- **Job:** face and chassis of a small speed controller. It carries a rotary knob, a circuit board and a lamp, and closes the case.
- **Datum:** middle of the outer face, z outward.
- **Knob**, axis at (48, 0): 70 mm rim through the face; below it a 75 mm flange, 2 mm thick like its lug, with its top at z −2.1. A lug 4 mm wide reaches 40 mm from the axis and points to −x at mid-travel. Stop it at 90° each way. It clicks every 15°, and its pointer is at +y at mid-travel.
- **Knob's click spring:** seat at z −8.6, 3.2 mm hole at (11.8, 25), 2.2 mm locating hole at (11.8, 31.5).
- **Board:** top at z −14, 3.2 mm holes at (−32, ±35) and (70, ±35).
- **Lamp:** 3 mm, at (8, −31).
- **Case bottom:** rim 187.4 × 91.4 mm, up to z −7; 3.2 mm holes at (±78, ±28), z −22.
- **Left half:** must take clip-on labels for 4.8 mm studs at 8 mm pitch.
- **Room:** 220 × 130 mm. One needed a year, indoors.

Knob, board and lamp all have to line up with the face, so I hang them from one piece: a shallow lid of 192 × 96 × 10 mm with 2 mm walls. It is sintered in PA12, since one copy pays for no mould and the many bosses need no supports.

The bosses are 5.8 mm across with 2.35 mm pilots for 2.9 mm tapping screws, which leaves 1.7 mm of wall. They end at three levels: z −22 for the case, −14 for the board and −8.6 for the click spring. A 2 mm peg beside the spring's screw keeps the spring from turning.

The knob's opening is 70.6 mm, so the 75 mm flange cannot come out. Two blocks under the face catch the lug's last 2 mm at either end of travel.

Two fields of 10 × 2 studs take the labels. Thirteen ticks round the knob mark its steps, sunk 0.3 mm like the tile pattern.

The model, in CadQuery:

```python
"""Controller top."""

import cadquery as cq

PITCH = 8
GAP = 0.1  # between the panel and the dial's flange
SOCKET_D = 4.8
STUD_D = SOCKET_D + 0.08  # the stud grips by its oversize
STUD_H = 1.7
STUD_LEAD = 0.3  # leads a printed stud into its socket
RUN = 0.2
PANEL = (192, 96, 10)
CASE_WALL = 2
DIAL_X = 48
DIAL_D = 70
DIAL_STEP, DIAL_STEPS = 15, 6
DIAL_SET = DIAL_STEP * DIAL_STEPS
DIAL_FLANGE = (37.5, -CASE_WALL - GAP, 2)  # keeps it under the panel: radius, top, thickness
DIAL_LUG = (40, 4)  # reach and width of the dial's lug, which the end stops catch
DETENT = (36.2, 0.75, 30)  # radius, depth and flank of the grooves under the flange
LEAF_SCREW = 25
LEAF_PEG = (31.5, 2)
NAME_FIELD = (82, -36, 16)  # place and size of the sunk square in the panel's corner
LAMP_AT, LAMP_D = (8, -31), 3
BOARD_SIZE = (110, 78, 1.6)
BOARD_AT = (19, 0, -15.6)  # its underside, which carries the parts
BOARD_TOP = BOARD_AT[2] + BOARD_SIZE[2]
BOARD_HOLES = [(x, y) for x in (-51, 51) for y in (-35, 35)]
BOARD_BOSSES = [(BOARD_AT[0] + x, BOARD_AT[1] + y) for x, y in BOARD_HOLES]
CASE_BOSSES = [(x, y) for x in (-78, 78) for y in (-28, 28)]
BOSS_END = -22
BOSS_D = 5.8
PILOT_D = 2.35

stud = cq.Workplane("XY").circle(STUD_D / 2).extrude(STUD_H).faces(">Z").edges().chamfer(STUD_LEAD).val()

LEAF_SEAT = -8.6
LEAF_X = DIAL_X - DETENT[0]

length, width, depth = PANEL
piece = (
    cq.Workplane("XY", origin=(0, 0, -depth))
    .placeSketch(cq.Sketch().rect(length, width).vertices().fillet(1.5))
    .extrude(depth, taper=1)
    .faces(">Z")
    .edges()
    .chamfer(0.5)
)
piece = piece.cut(
    cq.Workplane("XY", origin=(0, 0, -depth))
    .rect(length - 2 * CASE_WALL, width - 2 * CASE_WALL)
    .extrude(depth - CASE_WALL, taper=1)
)

# a tile pattern round two stud fields
fields = [(-6 * PITCH, 2 * PITCH), (-6 * PITCH, -2 * PITCH)]
tiles = (
    cq.Workplane("XY", origin=(-5.5 * PITCH, 0, 0))
    .rarray(PITCH, 1, 12, 1)
    .rect(0.6, width - 4)
    .extrude(-0.3)
    .union(
        cq.Workplane("XY", origin=(-5.75 * PITCH, 0, 0))
        .rarray(1, PITCH, 1, 11)
        .rect(11.5 * PITCH, 0.6)
        .extrude(-0.3)
    )
    .cut(cq.Workplane("XY").pushPoints(fields).rect(10 * PITCH - 0.6, 2 * PITCH - 0.6).extrude(-0.3))
)
ticks = (  # the dial's ticks
    cq.Workplane("XY", origin=(DIAL_X, 0, 0))
    .polarArray(DIAL_D / 2 + 3, 90 - DIAL_SET, 2 * DIAL_SET, 2 * DIAL_STEPS + 1)
    .rect(3, 0.7)
    .extrude(-0.3)
)
name_field = (
    cq.Workplane("XY").center(*NAME_FIELD[:2]).rect(NAME_FIELD[2], NAME_FIELD[2]).extrude(-0.3)
)
piece = piece.cut(tiles).cut(ticks).cut(name_field)

for x, y in fields:
    piece = piece.union(
        cq.Workplane("XY", origin=(x, y, 0))
        .rarray(PITCH, PITCH, 10, 2)
        .eachpoint(lambda loc: stud.moved(loc), True)
    )

piece = piece.cut(cq.Workplane("XY").center(DIAL_X, 0).circle(DIAL_D / 2 + 0.3).extrude(-CASE_WALL))
piece = piece.cut(cq.Workplane("XY").center(*LAMP_AT).circle(LAMP_D / 2 + RUN).extrude(-CASE_WALL))

for spots, end in ((CASE_BOSSES, BOSS_END), (BOARD_BOSSES, BOARD_TOP), ([(LEAF_X, LEAF_SCREW)], LEAF_SEAT)):
    piece = piece.union(
        cq.Workplane("XY", origin=(0, 0, end))
        .pushPoints(spots)
        .circle(BOSS_D / 2)
        .circle(PILOT_D / 2)
        .extrude(-end - CASE_WALL)
    )

# clocks the detent leaf
(peg_at, peg), tall = LEAF_PEG, -LEAF_SEAT - CASE_WALL
piece = piece.union(
    cq.Workplane("XY", origin=(LEAF_X, peg_at, LEAF_SEAT)).circle(peg / 2 + 0.5).extrude(tall)
)
piece = piece.union(
    cq.Workplane(
        obj=cq.Solid.makeCone(peg / 2 - 0.2, peg / 2, 1, pnt=cq.Vector(LEAF_X, peg_at, LEAF_SEAT - 1))
    )
)

# the dial's two end stops
piece = piece.union(
    cq.Workplane("XY", origin=(DIAL_X + DIAL_LUG[1] / 2 + 2.5 / 2, 0, -CASE_WALL))
    .rarray(1, 2 * DIAL_LUG[0], 1, 2)
    .rect(2.5, 4)
    .extrude(-DIAL_FLANGE[2] - 0.4)
)

result = piece
```
